This gear feeds the output of a slim servo, and a faster gear spins loose on its lower end. Depths are from the servo's top face. It runs in two bushes, 1.6 mm bore and 2 mm long: the upper one's lower face is at 2.9, the lower one's upper face at 14.3. An 8-tooth pinion (module 0.3, shift +0.6) drives it at 5.1 mm centres and 3.25 : 1, between depths 6.6 and 9.4. It in turn drives a 19-tooth wheel (module 0.4, shift -0.25) at 5.64 mm and 19:9, between 3.1 and 6.1. The loose gear has a 1.65 mm bore and lies between 9.65 and 12.7. The output's tail, 3 mm thick, passes 5.64 mm from the axis, and the case walls are 8.3 mm apart. Stall puts 0.31 N m through it at 30,000 units a year.

Wheel, pinion and shaft are one piece, so 0.31 N m passes through solid metal with no press fit to slip. The wheel stands right against the pinion's end, which leaves a hob no run-out. Metal injection moulding forms both sets of teeth, with rounded roots.

The pinion has nine teeth of module 0.4, which carry 0.31 N m / 1.69 mm base radius = 183 N before friction. That asks for 42CrMo4 hardened to 50 HRC. The wheel has 26 teeth with a 2.8 mm face; at 8.04 mm across it clears the output's tail by about 0.1 mm.

After hardening, the journals are ground to 1.59 mm for 0.01 mm of play in the bushes. The step for the loose gear is 1.61 mm and ends 0.15 mm short of the lower bush. Hubs 2.6 mm across take the end thrust, and fillets ease the change from hub to shaft, where bending is highest. The upper fillet is 0.1 mm, to fit inside the 0.12 mm chamfer of the bush's bore: one of 0.2 mm would meet the edge of that bore while the hub is still 0.04 mm off the bush's face. The lower one has 0.2 mm for strength. That overfills the 0.15 mm chamfer drawn in the loose gear's bore, so that gear's designer is asked for 0.25 mm at the bore's upper end; until it is made so, the fillet meets that gear before the lower hub does.

The model, in build123d:

```python
"""Fourth gear."""

from collections import namedtuple
from functools import cache
from math import acos, cos, pi, radians, sin, tan
from build123d import *

Bush = namedtuple("Bush", "bore outside length")
BUSHES = {3: Bush(1, 2.5, 1.5), 4: Bush(1.6, 2.5, 2)}
JOURNAL_PLAY = 0.01
Gear = namedtuple("Gear", "module teeth shift tip_d thinned")  # a mesh's backlash is what both its gears are thinned by
Stage = namedtuple("Stage", "pinion wheel top face centres")  # top and face: the wheel's
PINION, WHEEL, CENTRES = Gear(0.3, 8, 0.6, 3.26, 0.01), Gear(0.3, 26, -0.6, 8.04, 0.01), 5.1
ANODISED_WHEEL = WHEEL._replace(thinned=0.04)  # with room for its coat
STAGES = {  # wheels that overlap stay 0.2 apart with all end play and rock taken up
    1: Stage(PINION, ANODISED_WHEEL, top=-13.3, face=0.7, centres=CENTRES),
    2: Stage(PINION, ANODISED_WHEEL, top=-11.9, face=0.8, centres=CENTRES),
    3: Stage(Gear(0.3, 9, 0.7, 3.6, 0.02), Gear(0.3, 25, -0.7, 7.68, 0.01), top=-9.8, face=1.5, centres=CENTRES),
    4: Stage(PINION, WHEEL._replace(thinned=0.03), top=-6.6, face=2.8, centres=CENTRES),
    5: Stage(Gear(0.4, 9, 0.35, 4.6, 0.01), Gear(0.4, 19, -0.25, 8.1, 0.04), top=-3.1, face=3.0, centres=5.64),  # with room for the output's nickel
}
PRESSURE_ANGLE, ROOT_FILLET, TOOTH_CHAMFER = 20, 0.3, 0.2  # ROOT_FILLET: in modules, on moulded teeth
LOOSE_BORE_D = {1: 1.05, 2: 1.65}
LOOSE_PLAY, STEP_CLEAR = 0.04, 0.15  # gears 1 and 2 run on a ground step of their shaft, which ends so far short of the bush
HUB_D, HUB_HIGH, SHAFT_FILLET, SHAFT_CHAMFER, END_PLAY = {3: 1.9, 4: 2.6}, 0.15, 0.2, 0.25, 0.1
UPPER_FILLET = 0.1  # fits inside the 0.12 chamfer of the bush's bore; SHAFT_FILLET, at the lower hub, needs 0.25 on the loose gear's
DECK_TOP = -14.3
CEILING, OUTER_BOSS_END = -2.9, -6.15  # faces of the cover over gears 4 and 3


def root_d(gear):
    return gear.module * (gear.teeth - 2.5 + 2 * gear.shift)


def wheel_under(n):
    return STAGES[n].top - STAGES[n].face


def gear_ends(n):
    """Lower and upper thrust face of compound gear n: gears 1 and 2 stand on the deck, 3 and 4 run between them and the cover."""
    above = {3: OUTER_BOSS_END, 4: CEILING}[n] if n > 2 else gear_ends(n + 2)[0]
    return wheel_under(n) - HUB_HIGH * (n > 2), above - END_PLAY


def bush_faces(n):
    """Where the lower and the upper bush of gear n face it; gear 1 stands on the lower bush of gear 3."""
    return {3: (wheel_under(1), OUTER_BOSS_END), 4: (DECK_TOP, CEILING)}[n]


def shaft_ends(n):
    """The ends of gear n's shaft, which stay clear of the floors of the bushes' seats."""
    (low, high), reach = bush_faces(n), BUSHES[n].length - 2 * END_PLAY
    return low - reach, high + reach


def polar(r, angle):
    return r * cos(angle), r * sin(angle)


@cache
def gear_outline(gear, outside_d=None):
    """Involute teeth, the first on +X."""
    angle, pitch = radians(PRESSURE_ANGLE), 2 * pi / gear.teeth
    base, root, tip = gear.module * gear.teeth / 2 * cos(angle), root_d(gear) / 2, (outside_d or gear.tip_d) / 2
    thickness = gear.module * (pi / 2 + 2 * gear.shift * tan(angle)) - gear.thinned

    def half(r):
        roll = acos(min(base / r, 1))
        return thickness / (gear.module * gear.teeth) + tan(angle) - angle - tan(roll) + roll

    start = base if base > root + 0.02 else root
    radii = [start + (tip - start) * (k / 4) ** 1.5 for k in range(5)]
    with BuildSketch() as outline:
        with BuildLine():
            for at in (k * pitch for k in range(gear.teeth)):
                for side in (-1, 1):
                    Spline([polar(r, at + side * half(r)) for r in radii])
                    if start > root:
                        Line(polar(root, at + side * half(start)), polar(start, at + side * half(start)))
                ThreePointArc(polar(tip, at - half(tip)), polar(tip, at), polar(tip, at + half(tip)))
                ThreePointArc(polar(root, at + half(start)), polar(root, at + pitch / 2), polar(root, at + pitch - half(start)))
        make_face()
    return outline.sketch


def moulded_outline(gear, outside_d=None):
    """The teeth with rounded roots."""
    teeth = gear_outline(gear, outside_d)
    with BuildSketch() as outline:
        add(teeth)
        fillet([v for v in outline.vertices() if Vector(v.X, v.Y).length < root_d(gear) / 2 + 0.01], ROOT_FILLET * gear.module)
    return outline.sketch


def turned(profile):
    """The half section through (radius, z) points, for a revolve about Z."""
    with BuildSketch(Plane.XZ) as section:
        with BuildLine():
            Polyline(profile, close=True)
        make_face()
    return section.sketch


def journal_d(n):
    return BUSHES[n].bore - JOURNAL_PLAY


def loose_step(n):
    """Diameter and lower end of the step on gear n's shaft that carries the loose gear."""
    return LOOSE_BORE_D[n - 2] - LOOSE_PLAY, bush_faces(n)[0] + STEP_CLEAR


n = 4

stage, gear = STAGES[n], STAGES[n + 1].pinion
(low, high), (foot, head), (step_d, step_end) = gear_ends(n), shaft_ends(n), loose_step(n)
tip, top, c = gear.tip_d / 2, high - END_PLAY, TOOTH_CHAMFER
blank = turned([(0, stage.top), (tip, stage.top), (tip, top - c), (tip - c, top), (0, top)])
pinion_teeth, wheel_teeth = moulded_outline(gear, gear.tip_d + 0.02), moulded_outline(stage.wheel)
with BuildPart() as part:
    revolve(blank, Axis.Z)
    extrude(Pos(0, 0, stage.top) * pinion_teeth, amount=top - stage.top, mode=Mode.INTERSECT)
    extrude(Pos(0, 0, wheel_under(n)) * wheel_teeth, amount=stage.face)
    with BuildSketch(Plane.XZ) as shaft:
        with Locations((0, foot)):
            Rectangle(journal_d(n) / 2, head - foot, align=Align.MIN)
        chamfer(shaft.vertices().group_by(Axis.X)[-1], SHAFT_CHAMFER)
        with Locations((0, step_end)):
            Rectangle(step_d / 2, low - step_end, align=Align.MIN)
        with Locations((0, low)):
            Rectangle(HUB_D[n] / 2, high - low, align=Align.MIN)
        for z, r in ((low, SHAFT_FILLET), (high, UPPER_FILLET)):
            fillet([v for v in shaft.vertices() if 0 < v.X < HUB_D[n] / 2 - 0.01 and abs(v.Y - z) < 0.01], r)
    revolve(axis=Axis.Z)

result = part.part
```
